An outdoor electrical box has a lid that is opened and latched by hand. This part seals the joint between lid and base.

- The lid has a groove 4 mm wide and 5 mm deep. Its middle line is a rectangle of 151.5 x 203.5 mm with corners of 4.75 mm radius.
- On the same line the base carries a tongue 2.6 mm high and 2.5 mm wide, which enters the groove.
- Latched, the flanges stand about 0.1 mm apart at the hinges and 0.6 mm at the latches. Pressed right home, they touch.
- Two hinges and two latches hold the lid, each good for a steady pull of about 45 N.
- The joint must reach IP65, and the seal must stay in the lid when it opens.
- The box hangs on a shaded outside wall, with air of up to 60 °C inside.
- 30,000 are needed a year.

The tongue leaves 5 + 0.6 − 2.6 = 3.0 mm of height at the latches and 2.5 mm at the hinges. A round 5 mm cord is squeezed there by 40 and 50%, if the rims stay rigid.

Solid rubber would not fit. The groove's 20 mm² less 5 mm² of tongue leaves 15 mm², and the cord's section is 19.6 mm². I therefore use closed-cell EPDM sponge, which gives up volume, keeps water out and stands weather. At an estimated 63 kPa it pushes back with 0.063 x 4 x 700 = 176 N, or 44 N at each hinge or latch. That has to be measured.

The cord is 1 mm wider than the groove, so it holds itself in the lid.

It is moulded as an endless ring, with no joint to leak. A straight cord bent round the corners would stretch by 2.5 / 4.75 = 53% on its outside. The mould parts at mid-height, which puts the flash against the groove's sides, away from the two sealing lines.

The part in build123d (millimetres):

```python
"""Gasket."""

from build123d import *

WALL = 2.5
OPEN_W, OPEN_H, OPEN_R = 149, 201, 3.5  # the base's opening; every rim is an offset of it
CORD = 5


def rim(offset_by, mode=Mode.ADD):
    RectangleRounded(OPEN_W + 2 * offset_by, OPEN_H + 2 * offset_by, OPEN_R + offset_by, mode=mode)


with BuildPart() as gasket:
    with BuildSketch(mode=Mode.PRIVATE) as path:
        rim(WALL / 2)
    with BuildSketch(Plane.XZ):
        with Locations(((OPEN_W + WALL) / 2, 0)):
            Circle(CORD / 2)
    sweep(path=path.wire())

result = gasket.part
```
